- This seal joins a robot vacuum's belly port to the suction duct of its dock while the dock empties it.
- Datum: the deck's upper face, at the middle of the port.
- Deck: about 3 mm thick, sloping by 8.2°, with a hole of 32.4 x 18.8 mm cut upright, in a recess about 40.5 x 26.5 mm at its floor. The floor is level with the datum, and the rim stands 2 mm above it.
- Robot's port: 30 x 16 mm opening in a flat land of 42 x 25 mm, parallel to the deck and 10 mm above it.
- The robot parks within 1 mm sideways.
- On its way in, it drives over the seal, across the port's 16 mm, with a soft roller that reaches down to the deck. The roller's hard guard passes 2.5 mm above the deck and can rise by at least 1.3 mm.
- 0.2 bar of vacuum inside, with dust, hair and grit.
- It must go in by hand from above. 200,000 a year.

A seal that is run over at every parking and must stand up again calls for soft rubber. It is pressed in EPDM round a core.

The lip reaches 10.6 mm, so it meets the land with 0.6 mm of squeeze. Its wall is about 1 mm thick and folds flat under the robot. Above 6 mm it flares outward by 2.2 mm a side. Outside air then presses it against the land when the vacuum comes on. The flared top is about 36 x 22 mm, which leaves nearly 3 mm of land at each end for a robot parked off centre.

A plain wall below the flare is too weak for that. 0.2 bar puts 0.02 x 30 x 8.8 = 5.3 N on each long side. To stay put, its top edge needs 3/8 x 0.02 x 8.8 = 0.07 N/mm of friction, but the air presses the flare on with only 0.02 x 2.2 = 0.04 N/mm, so a plain side caves into the port. A closed ring of 0.8 mm stainless spring wire is therefore moulded in just under the knee, 5.6 mm up, in a bead 1.6 mm thick. The bead stands outward, so the bore stays smooth and the core still draws. The ring holds the long sides apart, and bows by only about 0.2 mm even if it carries all 5.3 N. Above it, the lip needs just 3/8 x 0.02 x 4.4 = 0.03 N/mm at its top edge. As it leans outward, it also presses harder on the land before it can swing in. Folded onto the recess's rim, the bead lifts the guard by 2 + 1.6 - 2.5 = 1.1 mm, which it allows.

A flange 1.2 mm thick lies in the recess. A tapered barb below the deck is up to 0.8 mm a side larger than the hole, so the seal buttons in without glue or screws. As the hole is upright and the seal square to the deck, the barb catches by 0.7 mm along one long side and by only 0.3 mm along the other.

The model, in CadQuery:

```python
"""Port seal."""

import math
import cadquery as cq

BELLY_Z = 10
PORT_SIZE = (30, 16)
TILT = 8.2
DOCK_WALL = 3

SEAL_WALL, SEAL_FLANGE = 1.2, 5
SEAL_WIRE, SEAL_COVER = 0.8, 0.4  # stainless ring under the knee, and the rubber round it


def port_outline(by):
    return (
        cq.Sketch()
        .rect(PORT_SIZE[0] + 2 * by, PORT_SIZE[1] + 2 * by)
        .vertices()
        .fillet(3 + by)
        .reset()
    )


def pad(outline, z0, z1):
    return cq.Workplane("XY", origin=(0, 0, z0)).placeSketch(outline).extrude(z1 - z0)


def flared(outline, *sections):
    """A body through an outline that has grown by so much at each (z, by)."""
    sketches = [outline(by).moved(cq.Location(cq.Vector(0, 0, z))) for z, by in sections]
    return cq.Workplane("XY").placeSketch(*sketches).loft(ruled=True)


SEAL_UNDER, SEAL_KNEE, SEAL_TOP, SEAL_FLARE = -DOCK_WALL * math.cos(math.radians(TILT)), 6, BELLY_Z + 0.6, 2.2


def make_port_seal():
    """Buttoned into the deck. Its lip folds down under the roller, and stands up again against the land of the robot's port, where the vacuum presses its flare on. A wire ring, moulded into the bead under its knee, keeps the long sides apart."""
    t = SEAL_WALL
    ring = SEAL_KNEE - SEAL_WIRE, SEAL_KNEE
    barb = flared(port_outline, (SEAL_UNDER - 1.2, t - 0.1), (SEAL_UNDER - 0.3, t + 0.8), (SEAL_UNDER, t + 0.8))
    lip = flared(port_outline, (SEAL_UNDER, t), (SEAL_KNEE, t - 0.2), (SEAL_TOP, SEAL_FLARE + t - 0.25))
    flange = pad(port_outline(SEAL_FLANGE), 0, t)
    bead = pad(port_outline(SEAL_WIRE + 2 * SEAL_COVER), ring[0] - SEAL_COVER, ring[1] + SEAL_COVER)
    opening = flared(port_outline, (SEAL_UNDER - 1.2, 0), (SEAL_KNEE, 0), (SEAL_TOP, SEAL_FLARE))
    wire = pad(port_outline(SEAL_COVER + SEAL_WIRE), *ring).cut(pad(port_outline(SEAL_COVER), *ring))
    return (
        barb.union(lip)
        .union(flange)
        .union(bead)
        .cut(opening)
        .cut(wire)  # the moulded-in ring fills this room, which is drawn square
    )


result = make_port_seal()
```
